The motor controller of our tracked carrier sits in an extruded aluminium case, open at both ends. Please close the rear end and fix the case down there. One a machine, 300 a year.

Datum is the centre of the case's end. The section is 114 wide and 74 high. Its end has M3 threads 50 mm either side, 29.5 above and below, and one more at the middle, 33.5 up. A sponge gasket 1.5 mm thick goes between and should be squeezed to 1 mm.

The case stands on a steel tray, level with its underside. The tray has M4 threads 50 mm either side, 11.5 mm behind the squeezed gasket. All leads leave through two M32 cable glands with 36 mm hexagon nuts, 26 mm either side of centre at mid height. It gets rained on.

One folded sheet can be both lid and foot, which saves separate brackets. I take 1.5 mm 5052 aluminium: it folds without cracking, resists weather, and doesn't set up corrosion against the aluminium case.

The upright matches the case at 114 x 74 mm with 3 mm top corners, and has five 3.4 mm holes for the M3 screws. With screws at the corners and the top middle, the gasket is pressed near every corner.

The foot turns outward, 17 mm long, with its underside flush with the case's. Its two holes are 5 mm for M4 screws, because they have to meet the tray's threads across a bend and a soft gasket.

The gland holes are 32.3 mm. At 52 mm between centres, the nuts' corners stay 10 mm apart, enough to turn one past the other.

CAD program (CadQuery, mm):

```python
"""Rear plate."""

import cadquery as cq

LEFT, RIGHT = -1, 1
SIDES = (LEFT, RIGHT)
CASE_L = 190
CASE_W = 114
CASE_H = 74
PORTS = [(y, z) for y in (-50, 50) for z in (-29.5, 29.5)] + [(0, 33.5)]
GASKET_GAP = 1
PLATE_T, PLATE_BEND, PLATE_FOOT, PLATE_X = 1.5, 1.5, 17, CASE_L / 2 + GASKET_GAP
FOOT_X, FOOT_Y, LOOSE_M4 = PLATE_X + 11.5, 50, 5  # LOOSE_M4: holes that must meet across a bend
ENTRY = 32
ENTRY_Y = 26


def bent_angle(foot, height, t, r):
    """Section of a bent L with its outer corner at the origin."""
    return (
        cq.Workplane("XZ")
        .moveTo(0, height)
        .lineTo(0, r + t)
        .tangentArcPoint((r + t, 0), relative=False)
        .lineTo(foot, 0)
        .lineTo(foot, t)
        .lineTo(t + r, t)
        .tangentArcPoint((t, t + r), relative=False)
        .lineTo(t, height)
        .close()
    )


ENTRIES, ENTRY_HOLE = [(s * ENTRY_Y, 0) for s in SIDES], ENTRY + 0.3


def make_front_plate():
    """x = 0 lies on the gasket; the foot points to +x."""
    plate = (
        bent_angle(PLATE_FOOT, CASE_H, PLATE_T, PLATE_BEND)
        .extrude(CASE_W / 2, both=True)
        .translate((0, 0, -CASE_H / 2))
        .edges("|X and >Z")
        .fillet(3)
    )
    ports = cq.Workplane("YZ").pushPoints(PORTS).circle(3.4 / 2).extrude(PLATE_T)
    foot_holes = (
        cq.Workplane("XY", origin=(0, 0, -CASE_H / 2))
        .pushPoints([(FOOT_X - PLATE_X, s * FOOT_Y) for s in SIDES])
        .circle(LOOSE_M4 / 2)
        .extrude(PLATE_T)
    )
    return plate.cut(ports).cut(foot_holes)


entry_holes = cq.Workplane("YZ").pushPoints(ENTRIES).circle(ENTRY_HOLE / 2).extrude(PLATE_T)

result = make_front_plate().cut(entry_holes)
```
